This slide locks a drive tray's handle shut. The thumb pushes it 2 mm down to release, and a spring returns it.

Datum: X back from the card bracket's outer face, Y up from the tray's centre line, Z from the board's underside.

- Handle: plate ends at Y -22.9; its toe, 5 wide, reaches down to Y -24.6 behind X 2.8 and must be held there.
- Supporting block: front wall X 7.3 to 8.8 with a gap from Y -30.5 to -26; rear guide from X 11.3; rear wall X 15; base Z 4; tray floor Z 12.6.
- Spring: 3.2 outside, 2.6 inside, along Y at X 13.1, Z 10.8, from Y -33.3 to -25; it gives 1.8 to 2.9 N.

Nothing may stand past the bracket's face. The toe pushes the slide aside at every closing, 5,000 times, without grease. 20,000 a year.

Acetal slides dry on painted metal and moulds thumb plate, neck, slider and spring seat in one piece.

The front plate's upper edge is at Y -23.1, so it holds the toe by 1.5 and clears it by 0.5 when pushed down. A ridge for the thumb stands 0.5 proud and ends at X 0.8, behind the bracket's face. The neck is 2.5 high in a 4.5 gap, which gives the 2 mm travel and both stops.

The thumb pushes 12 mm in front of the spring's line, which tries to tilt the slide. So the slider behind the wall is 25 long. Its side forces are then 12 / 25, about half the push, and at a friction of 0.25 they cost a quarter of it. A 10 mm slider would lose more than half.

The slider is 2.2 thick with 0.15 play on each face. A spigot of 2.3 centres the spring. The draft is half a degree both ways from the spring's axis, where the mould parts.

The model, in FreeCAD:

```python
"""Catch. Drafted both ways from the spring's axis, which lies at Z 0."""

import math

import FreeCAD as App
import Part
from FreeCAD import Vector

DRAFT = 1
FACE_X, FACE_Z, FACE_W, FACE_T = 1.3, 7.7, 9.6, 1.5
PIVOT_X = 7.3
WALL = 1.5
BASE_Z = 4
BLOCK_X1 = 16.5
BLOCK_Y = 34.8
CATCH_Y0 = -33
CATCH_Y1 = -23.1
SLIP = 0.1
SLIDE = 0.15
RIDGE_Y, RIDGE = -30.9, (0.5, 1.6, 7)
NECK_Y, NECK_W, ARM_Y = -28.5, 2.5, -25
SLIDER_X, SLIDER_T, SLIDER_Y0, SLIDER_Y1 = PIVOT_X + WALL + SLIDE, 2.2, -31.1, -6  # long, so that the thumb can't cock it
SPRING_X = 13.1
SPRING_Z = 10.8
SPIGOT_D = 2.3
SPIGOT_L = 2.5


def rounded(points, z, inset, fillet=0.3):
    """A wire at height z through counterclockwise points, its corners filleted, then moved inward by inset."""
    corners = [Vector(x, y, z) for x, y in points]
    arcs = []
    for i, corner in enumerate(corners):
        back = (corners[i - 1] - corner).normalize()
        ahead = (corners[(i + 1) % len(corners)] - corner).normalize()
        turn = ahead.cross(back).z  # positive at an outer corner
        centre = corner + (back + ahead) * (fillet / abs(turn))
        reach = (centre - corner).dot(back)
        radius = fillet - math.copysign(inset, turn)
        arcs.append([
            centre + (p - centre).normalize() * radius
            for p in (corner + back * reach, corner, corner + ahead * reach)
        ])
    edges = []
    for i, arc in enumerate(arcs):
        edges.append(Part.Arc(*arc).toShape())
        edges.append(Part.LineSegment(arc[2], arcs[(i + 1) % len(arcs)][0]).toShape())
    return Part.Wire(edges)


def drafted(points, height, angle=DRAFT):
    """An outline raised from the XY plane, or sunk if height is negative, its sides leaning inward."""
    inset = abs(height) * math.tan(math.radians(angle))
    return Part.makeLoft([rounded(points, 0, 0), rounded(points, height, inset)], True, True)


middle = FACE_Z - SPRING_Z
face_x1 = FACE_X + FACE_T - 0.05
slider_x1 = SLIDER_X + SLIDER_T
arm_x1 = BLOCK_X1 - WALL - SLIDE
neck_top = NECK_Y + NECK_W
# where the neck's sloping side meets the face
slope_y = NECK_Y + WALL + (NECK_W - WALL) * (face_x1 - FACE_X - 1) / (PIVOT_X - 0.5 - FACE_X - 1)

outline = [
    (FACE_X, CATCH_Y0),
    (face_x1, CATCH_Y0),
    (face_x1, NECK_Y),
    (SLIDER_X, NECK_Y),
    (SLIDER_X, SLIDER_Y0),
    (slider_x1, SLIDER_Y0),
    (slider_x1, ARM_Y),
    (arm_x1, ARM_Y),
    (arm_x1, ARM_Y + WALL),
    (slider_x1, ARM_Y + WALL),
    (slider_x1, SLIDER_Y1),
    (SLIDER_X, SLIDER_Y1),
    (SLIDER_X, neck_top),
    (PIVOT_X - 0.5, neck_top),
    (face_x1, slope_y),
    (face_x1, CATCH_Y1),
    (FACE_X, CATCH_Y1),
]
ridge = [  # for the thumb
    (FACE_X - RIDGE[0], RIDGE_Y - RIDGE[1] / 2),
    (FACE_X + RIDGE[0], RIDGE_Y - RIDGE[1] / 2),
    (FACE_X + RIDGE[0], RIDGE_Y + RIDGE[1] / 2),
    (FACE_X - RIDGE[0], RIDGE_Y + RIDGE[1] / 2),
]

parts = []
for points, width in ((outline, FACE_W), (ridge, RIDGE[2])):
    parts.append(drafted(points, width / 2 + middle, DRAFT / 2))
    parts.append(drafted(points, middle - width / 2, DRAFT / 2))
catch = parts[0].multiFuse(parts[1:])

# passes over the block's base
clearance = Part.makeBox(
    BLOCK_X1 - PIVOT_X + 1,
    BLOCK_Y,
    FACE_W,
    Vector(PIVOT_X - 1, -BLOCK_Y, BASE_Z + SLIP - SPRING_Z - FACE_W),
)
spigot = Part.makeCylinder(
    SPIGOT_D / 2,
    SPIGOT_L + WALL / 2,
    Vector(SPRING_X, ARM_Y - SPIGOT_L, 0),
    Vector(0, 1, 0),
)

result = catch.cut(clearance).fuse(spigot).removeSplitter()
Part.show(result)
```
